- Moving conductor that joins two fixed contacts in a switch pole: 40 A continuous, 2.5 kA briefly.
- Datum: the middle of its back face; y runs along the current, z forward, mm.
- Two silver-alloy tips, 6 diameter and 1 thick, are brazed to its back at y ±9.5.
- A plastic carrier, 8 thick in y, moves it. The carrier's window is 8.5 wide; 5 further forward it widens to 10.5 over a height of 2.6, for fitting.
- The bridge must not slip out of the carrier along y.
- A coil spring, 5.4 inside, presses on the middle of its front with 14 to 18 N and must stay centred.
- Beyond y ±10 the ends move through notches 11.2 wide in steel arc plates; the notches keep that width to y ±13.
- Yearly need: 160,000.

Current decides the section. Copper 8 x 2 carries 40 A at 2.5 A/mm² and clears the arc plates' notches by 1.6 each side. At 26 long, the bridge supports the whole of both tips and ends at y ±13, where the notches are still full width.

It is a flat blank, so at 160,000 a year it is stamped in one die and silver-plated. Two pairs of ears, 10 wide, begin 0.2 outside the carrier's faces. They cannot pass the 8.5 window, so the bridge stays in place, yet they slip through the wider part during fitting.

A pip 4 across and 0.8 high, pushed up in the same die, centres the spring without another part.

Under 18 N the middle sees 9 x 9.5 = 86 N mm. Even if only the 4 mm of width beside the pip carried it, the stress would be 32 MPa.

The model, in build123d:

```python
"""Contact bridge. The origin is the middle of its back face, and Z points forward."""

import math
from build123d import *

DRAFT = 0.5
COPPER_T, COPPER_W = 2, 8
CONTACT_W = 10
BRIDGE_L = 26
BRIDGE_EAR_L = 3
CARRIER_T = 8
PIP_D = 4
PIP_H = 0.8
CUT = Mode.SUBTRACT
MIDDLE = [(0, 0)]


def stand(outline, places, start, end, mode, draft, edge=0, blend=0, root=0):
    """An outline of the XY plane, extruded at each place from start to end, forward or backward.

    Edge rounds its far edges, blend its sides' edges with them, and root flares its foot.
    """
    with BuildPart(mode=Mode.PRIVATE) as feature:
        extrude(outline, amount=abs(end - start), taper=draft)
        if edge:
            fillet(feature.edges().group_by(Axis.Z)[-1], edge)
        if blend:
            fillet(feature.edges() - feature.edges().group_by(Axis.Z)[0], blend)
        if root:
            size = outline.bounding_box().size
            Box(size.X + 4 * root, size.Y + 4 * root, root, align=(Align.CENTER, Align.CENTER, Align.MAX))
            fillet(feature.faces().filter_by(Plane.XY).sort_by(Axis.Z)[1].inner_wires().edges(), root)
            split(bisect_by=Plane.XY)
    add([Location((x, y, start), (0 if end > start else 180, 0, 0)) * feature.part for x, y in places], mode=mode)


def boss(places, diameter, start, end, mode=Mode.ADD, draft=DRAFT, **radii):
    """A circle at each place, extruded along Z."""
    with BuildSketch() as outline:
        Circle(diameter / 2)
    stand(outline.sketch, places, start, end, mode, draft, **radii)


def bore(places, diameter, start, end):
    boss(places, diameter, start, end, CUT, 0)


def opposite(x, y):
    return [(x, y), (-x, -y)]


def half_shear(places, face, other_face, diameter=PIP_D):
    """Pushes a pip out of a sheet's face, and leaves a pit in its other face."""
    rise = math.copysign(PIP_H, face - other_face)
    boss(places, diameter, face, face + rise, draft=0)
    bore(places, diameter, other_face, other_face + rise)


with BuildPart() as bridge:
    with BuildSketch():
        RectangleRounded(COPPER_W, BRIDGE_L, 2)
        with Locations(*opposite(0, (CARRIER_T + BRIDGE_EAR_L) / 2 + 0.2)):
            RectangleRounded(CONTACT_W, BRIDGE_EAR_L, 0.5)  # ears on either side of the carrier
    extrude(amount=COPPER_T)
    half_shear(MIDDLE, COPPER_T, 0)

result = bridge.part
```
